- Holds one end of an elastic cord in a scooter's pull-out handlebar grip. The cord ties the two grips together.
- Grip tube: 22 mm outside, 19 mm bore. Datum: its outer end face.
- Cord: 2.5 mm, with a knot about 4 mm across and 3 mm long. It pulls inward with a few newtons, more when a grip is taken out.
- Further in, a flat spring 8 mm wide lies across the tube's middle. The cord must pass beside it, parallel to the axis.
- A soft grip is pushed over the tube afterwards; its closed end lies 2 mm beyond the datum.
- Never seen, and dry in normal use.
- 200,000 a year.

Since the cord always pulls inward, the anchor needs no fastening. It only has to be too big to follow the cord into the tube. A cup with a flange does that, and the grip then shuts it in.

The flange is 21.4 mm across and 2 mm thick, so it bears on the tube's end without standing proud of it. The cup reaches 7 mm into the bore and tapers from 18.7 to 18.1 mm, which makes it easy to push in. Its hollow takes the knot below the grip's closed end.

The cord's hole is 2.8 mm wide and sits 5.8 mm off centre. That carries the cord past the 8 mm spring with about 0.5 mm to spare.

PP is tough and cheap enough for this hidden part. It is moulded with a 1.5 mm floor, parted under the flange and gated in the middle of the floor, where a scar touches nothing.

CAD program (CadQuery, mm):

```python
"""Cord anchor. A cup that the cord pulls into the tube's end; the grip shuts it in."""

import cadquery as cq

GRIP_TUBE_D = 22
GRIP_TUBE_T = 1.5
ANCHOR_T, ANCHOR_L, CORD_D, CORD_OFFSET = 2, 7, 2.5, 5.8

GRIP_TUBE_BORE = GRIP_TUBE_D - 2 * GRIP_TUBE_T

r, flange, floor = GRIP_TUBE_BORE / 2 - 0.15, GRIP_TUBE_D / 2 - 0.3, 1.5 - ANCHOR_L
anchor = (
    cq.Workplane("XZ")
    .polyline([(0, -ANCHOR_L), (r - 0.3, -ANCHOR_L), (r, 0), (flange, 0), (flange - 0.1, ANCHOR_T), (r - 1.3, ANCHOR_T),
               (r - 1.5, floor), (0, floor)])
    .close()
    .revolve(360, (0, 0, 0), (0, 1, 0))
    # the flange's two top edges and the edge of the cup's floor
    .edges("%CIRCLE")
    .edges(">>Z or >>Z[1]")
    .fillet(0.5)
)
cord_hole = (
    cq.Workplane("XY", origin=(0, CORD_OFFSET, 0))
    .circle(CORD_D / 2 + 0.15)
    .extrude(2 * ANCHOR_L, both=True)
)

result = anchor.cut(cord_hole)
```
